The cross member at the front of a spraying robot's upper frame carries two side arms, a middle arm, a control box's brackets and small junction boxes. From its middle, the side arms' inner faces lie at x = ±421 mm and each arm is 30 mm square, held by one M8 screw along the member's axis; the middle arm meets its front face at x = 0, two supports hold it from behind at x = ±370, and the box brackets stand on its top at x = ±120, all with M6 screws. A snag can put 40 N on an arm's tip, 277 mm ahead of the axis. Fitters on site will add and shift sensors along it without drilling, and 20 are needed a year.

Moving sensors without drilling decides this piece: I saw it from 30 × 30 mm slotted aluminium profile. Its four slots take M6 nuts anywhere along the length, for the middle arm, supports, box brackets and whatever the fitters add. A plain square tube would need a new hole for each. The side arms close both ends, so nuts for later sensors are slid in before the arms go on.

The length is 842 mm, exactly the distance between the side arms, and the 30 mm section matches theirs.

The profile's core has a 6.8 mm bore, the tapping size for M8. Both ends are simply tapped 20 mm deep for the arms' screws.

A snag gives 40 × 0.277 = 11 N·m at the arm's root. One screw on the axis would hold that in twist only by friction, so each joint also needs a corner bracket, and the front slot is there to take it.

The part in build123d (millimetres):

```python
"""Front rail. Its length runs along z here, which is the brief's x, with 0 at the middle."""

from build123d import *

SIDES = (-1, 1)
UP = (0, 0, 1)
ASTERN = (0, 1, 0)
CUT = Mode.SUBTRACT
CLEAR = {3: 3.4, 4: 4.5, 5: 5.5, 6: 6.6, 8: 9.0}
RAIL = 30  # 30 series, slot 8
ARM_X = 436
RAIL_THREAD = 20


def at(point, z=UP, x=None):
    return Location(Plane(origin=point, z_dir=z, x_dir=x))


def on_grid(pitches, centre=(0, 0)):
    return sorted({(centre[0] + i * pitches[0] / 2, centre[1] + j * pitches[1] / 2) for i in SIDES for j in SIDES})


def rod(d, start, way, length, mode=Mode.ADD):
    with Locations(at(start, way)):
        Cylinder(d / 2, length, align=(Align.CENTER, Align.CENTER, Align.MIN), mode=mode)


def circles(d, points):
    with Locations(*points):
        Circle(d / 2, mode=CUT)


def rail_section():
    """The outline of the 30 x 30 profile with its four slots, as corners."""
    half = RAIL / 2
    side = [(half, -half + 1), (half, -4.1), (half - 2.2, -4.1), (half - 2.2, -8.25), (9.5, -8.25), (6, -4.6), (6, 4.6), (9.5, 8.25), (half - 2.2, 8.25), (half - 2.2, 4.1), (half, 4.1), (half, half - 1)]
    return [p for turn in (lambda x, y: (x, y), lambda x, y: (-y, x), lambda x, y: (-x, -y), lambda x, y: (y, -x)) for p in (turn(*q) for q in side)]


RAIL_BORES = [((0, 0), 6.8), *[(p, 4) for p in on_grid((23.2, 23.2))]]
FRONT_RAIL_LENGTH = 2 * ARM_X - RAIL
length = FRONT_RAIL_LENGTH
sunk_screws = ()
tapped_ends = SIDES

with BuildPart() as rail:
    with BuildSketch(Plane.XY.offset(-length / 2)):
        Polygon(*rail_section(), align=None)
        for centre, d in RAIL_BORES:
            circles(d, [centre])
    extrude(amount=length)
    for z, size, (d, depth) in sunk_screws:
        rod(CLEAR[size], (0, -RAIL / 2, z), ASTERN, RAIL, CUT)
        rod(d, (0, -RAIL / 2, z), ASTERN, depth, CUT)
    for s in tapped_ends:
        rod(8, (0, 0, s * length / 2), (0, 0, -s), RAIL_THREAD, CUT)

result = rail.part
```
